One washer should do three jobs in our palletizing robot, nine places in all, so 2,700 a year. Each time an M10 socket screw in a shaft end pulls it down with 10 kN.

- Six rod pins: it clamps taper bearing cones with a 40 mm bore. The pin ends 0.5 mm short of the cone's face. A fixed shim ring of 55.2 mm bore surrounds the washer.
- Two balancer studs: it clamps a joint ball with a 30 mm bore.
- One motor shaft: it clamps a pinion against its shoulder, on a step from 35 to 50 mm bore, and lies inside the 50 mm bore.

It must stay clear of whatever surrounds it. Seven of the places lie in grease. The two on the balancer are in the open air, at joints that take no grease.

The smallest surround is the 50 mm pinion bore and the largest hole to bridge is the 40 mm cone, so the outside has to lie between them. At 47 mm it keeps 1.5 mm of air in the pinion and still overlaps the cone by 3.5 mm all round. The hole is 11 mm for the M10 screw.

Bridging 40 mm bends it like a small plate. The screw head presses at about 6.8 mm radius and the cone pushes back at about 22 mm. With 10 kN, a 6 mm thickness gives 10,000 × 15.25 / (π × 216 mm³) = 225 MPa as the mean over a cut across the washer. The rim of the hole sees about 520 MPa and yields a little at the first tightening. The whole section, with 305 MPa of yield strength, gives way only at π × 305 × 324 mm³ / 15.25 = 20 kN, so C45 carries the load. At 4 mm the mean would be about 500 MPa, and the washer would dish.

It is turned from bar, which gives flat, parallel faces and chamfered edges in one short cycle. Blackening is enough in the grease. The two on the balancer also need a coat of protective wax once they are fitted, as blackening alone rusts in damp air.

CAD program (build123d, mm):

```python
"""End washer."""

import math
from collections import namedtuple
from functools import cache
from build123d import *

RIGHT, LEFT, AHEAD, BACK, UP, DOWN = (Vector(v) for v in ((1, 0, 0), (-1, 0, 0), (0, 1, 0), (0, -1, 0), (0, 0, 1), (0, 0, -1)))
Drill = namedtuple("Drill", "spots out d depth")  # plain holes; out points away from the metal
Ream = namedtuple("Ream", "spots out d depth point", defaults=[140])  # dowel holes; point: the angle of the drill that goes first
Tap = namedtuple("Tap", "spots out d depth drilled", defaults=[0])  # tapped holes, drilled three pitches deeper, or on as a grease way
Seat = namedtuple("Seat", "spots out steps")  # stepped bores with a lead-in: (diameter, depth) from the face inward
Round = namedtuple("Round", "start outside inside noses", defaults=[(), (0, 0)])
PITCH = {3: 0.5, 4: 0.7, 5: 0.8, 6: 1, 8: 1.25, 10: 1.5, 12: 1.75, 16: 2, 20: 2.5, 30: 2}
CLEAR = {3: 3.4, 4: 4.5, 5: 5.5, 6: 6.6, 8: 9, 10: 11, 12: 13.5, 16: 17.5, 20: 22}
LEAD_IN = 0.6  # chamfer on bores, spigots and shaft ends
NOSE_ANGLE = 20  # of the long lead-ins, DIN 3760
REAM_PAST = 3  # the drill goes this far past the reamer


def facing(at, out, across=None):
    """The plane through at that looks along out."""
    return Plane(Vector(at), across or (AHEAD if abs(Vector(out).X) > 0.9 else RIGHT), out)


END_WASHER = Round(0, [(47, 6)], [(CLEAR[10], 6)])


def polygon(points, plane=Plane.XY, radius=0):
    turning = sum(a[0] * b[1] - a[1] * b[0] for a, b in zip(points, [*points[1:], points[0]]))
    with BuildSketch(plane) as outline:
        Polygon(*(points if turning > 0 else points[::-1]), align=None)
        if radius:
            fillet(outline.vertices(), radius)
    return outline.sketch


def spun(points):
    """The solid that the outline (radius, z) sweeps round z."""
    with BuildPart() as solid:
        revolve(polygon(points, Plane.XZ), Axis.Z)
    return solid.part


def hole_outline(cut):
    """Half the section of one hole: radius, and height over its face."""
    if isinstance(cut, Seat):
        r = cut.steps[0][0] / 2
        points, top = [(0, 0), (r + LEAD_IN, 0)], LEAD_IN
        for d, depth in cut.steps:
            points, top = points + [(d / 2, -top), (d / 2, -depth)], depth
        return points + [(0, -top)]
    over = 1 if isinstance(cut, Ream) else 0  # some start on a sloping skin
    points = [(0, over), (cut.d / 2, over), (cut.d / 2, -cut.depth)]
    if isinstance(cut, Drill):
        return points + [(0, -cut.depth)]
    d, depth = pilot_hole(cut)
    point = cut.point if isinstance(cut, Ream) else 140
    return points + [(d / 2, -cut.depth), (d / 2, -depth), (0, -depth - d / 2 * math.tan(math.radians(90 - point / 2)))]


def pilot_hole(cut):
    """Diameter and depth of the drill that goes before a tap or a reamer."""
    return (cut.d - PITCH[cut.d], cut.drilled or cut.depth + 3 * PITCH[cut.d]) if isinstance(cut, Tap) else (cut.d - (0.3 if cut.d <= 13 else 0.25), cut.depth + REAM_PAST)


def holes(*cuts):
    """The metal that these features take away."""
    return [facing(at, cut.out).location * hole for cut in cuts for hole in [spun(hole_outline(cut)).solid()] for at in cut.spots]


def stepped(start, steps, inside=False):
    """One side of a turned section, (radius, z) upward, with each open corner chamfered."""
    way, points, levels = -1 if inside else 1, [], [start] + [z for _, z in steps]
    for k, (d, _) in enumerate(steps):
        for near, z, into in ((k - 1, levels[k], 1), (k + 1, levels[k + 1], -1)):
            drop = way * (d - steps[near][0]) / 2 if 0 <= near < len(steps) else d
            corner = [(d / 2 - way * LEAD_IN, z), (d / 2, z + into * LEAD_IN)] if d and drop > LEAD_IN else [(d / 2, z)]
            points += corner[::into]
    return points


def turned_outside(piece):
    """The outside of a turned section, with its long lead-ins."""
    points = stepped(piece.start, piece.outside)
    for nose, end, into in zip(piece.noses, (0, -1), (1, -1)):
        if nose:
            r, z = points[end + into][0], points[end][1]
            tip = round(2 * r) / 2 - nose
            points[end], points[end + into] = (tip, z), (r, z + into * (r - tip) / math.tan(math.radians(NOSE_ANGLE)))
    return points


def turned_section(piece):
    bore = stepped(piece.start, piece.inside or [(0, piece.outside[-1][1])], inside=True)
    return polygon(turned_outside(piece) + bore[::-1], Plane.XZ)


def turned(piece, *cuts):
    with BuildPart() as part:
        revolve(turned_section(piece), Axis.Z)
        if cuts:
            add(holes(*cuts), mode=Mode.SUBTRACT)
    return part.part


@cache
def make_end_washer():
    return turned(END_WASHER)


result = make_end_washer()
```
